Each drive wheel of a 9 kg robotic mower turns on a 12 mm axle, and this piece holds that axle's two bearings (12 × 21 × 5) and its shaft seal (12 × 21 × 4). Zero is the outer face of the motor's plate, 60 mm square with 4.6 mm holes on a 48 mm square, through which four thread-forming screws 4.2 × 16 hold housing and plate to the chassis. Four screw heads, 3 mm high, stand on it on a 28 mm circle and reach 16.8 mm from the axis. The axle's 20 mm collar fills the first 14 mm, its bearing shoulder lies at 15 mm, and the wheel's hub starts at 36 mm; its ring of 32 mm bore reaches back to 29 mm. A 1 mm rubber gasket, 38 mm inside and 47 mm outside, seals against the plate. The wheel's tread is centred at 45 mm and can bring 88 N of weight with 40 N sideways at 100 mm radius. Wet grass and hose water reach it. Yearly need: 30,000.

Weight and side scrub together put 88 × 27.5/11 + 40 × 100/11 = 584 N on the outer bearing. Spread over a 21 × 5 mm seat that is under 6 MPa, which glass-filled nylon carries, so a moulding can replace a machined metal housing.

The seal takes the last 4 mm before the hub, from 31 to 35 mm. The outer bearing sits right behind it, at 26 mm, and the inner one on the axle's shoulder. A 6 mm land between them gives each a floor. Moulded seats wouldn't be round enough, so both are bored afterwards, to 20.92 mm for a press fit.

At the plate the bore opens to 36.4 mm, clear of the screw heads. The flange stands on four pads that hold it 0.8 mm off the plate, so the gasket is squeezed by a fifth and no more. Four ribs carry the tube's bending into the flange, running between the screws.

The model, in build123d:

```python
"""Bearing housing."""

import math
from functools import cache
from build123d import *

SIDES = (-1, 1)  # signs for the two sides of an axis
CLEAR = 4.6
PLATE_Y, PLATE_SIDE, PLATE_THICKNESS, MOUNT_PITCH, GASKET_GAP = 121, 60, 2, 48, 0.8
PLATE_CORNER = 6
MOUNTS = [(a * MOUNT_PITCH / 2, b * MOUNT_PITCH / 2) for a in SIDES for b in SIDES]
HOUSING_Y = PLATE_Y + PLATE_THICKNESS
HOUSING_LENGTH = 35
BEARING_Y = (138, 149)
BEARING_SEAT, SEAT_FLOORS = 20.92, (BEARING_Y[0] + 5 - HOUSING_Y, BEARING_Y[1] - HOUSING_Y)  # bored for the outer rings of 6801 bearings


def lean(degrees):
    return math.tan(math.radians(degrees))


def section(points):
    """A closed (radius, z) outline, to be revolved about z."""
    return Face(Wire.make_polygon([(r, 0, z) for r, z in points]))


def rib(points, thickness, at=Location()):
    """A rib with the (x, z) outline, as thick as given at its first corner and drafted away from it."""
    root = points[0][1]
    way = math.copysign(1, sum(z - root for _, z in points))
    half = lambda z: thickness / 2 - way * (z - root) * lean(0.6)
    return Solid.make_loft([Wire.make_polygon([(x, s * half(z), z) for x, z in points]) for s in SIDES], ruled=True).moved(at)


@cache
def make_bearing_housing():  # z = 0 on the motor plate
    (inner, outer), seat = SEAT_FLOORS, BEARING_SEAT / 2
    with BuildPart() as housing:
        with BuildSketch(Plane.XY.offset(GASKET_GAP)):
            RectangleRounded(PLATE_SIDE, PLATE_SIDE, PLATE_CORNER)
        extrude(amount=4 - GASKET_GAP, taper=1)
        revolve(section([(0, 3), (21, 3), (20.8, 9), (14, 9), (13.6, HOUSING_LENGTH), (0, HOUSING_LENGTH)]))
        add([rib([(12, 3), (28, 3), (27.5, 8), (14.5, 26), (12, 26)], 2.4, Rot(0, 0, 90 * k)) for k in range(4)])
        with Locations(*MOUNTS):
            Cylinder(4.5, 1, align=(Align.CENTER, Align.CENTER, Align.MIN))
            Hole(CLEAR / 2)
        revolve(section([(0, 0), (18.2, 0), (18, 6), (11, 6), (10.8, inner - 5.5), (seat, inner - 5), (seat, inner), (9.4, inner), (9.3, (inner + outer) / 2), (9.4, outer), (seat, outer),
                         (seat, HOUSING_LENGTH - 0.5), (10.9, HOUSING_LENGTH), (0, HOUSING_LENGTH)]), mode=Mode.SUBTRACT)
    return housing.part


result = make_bearing_housing()
```
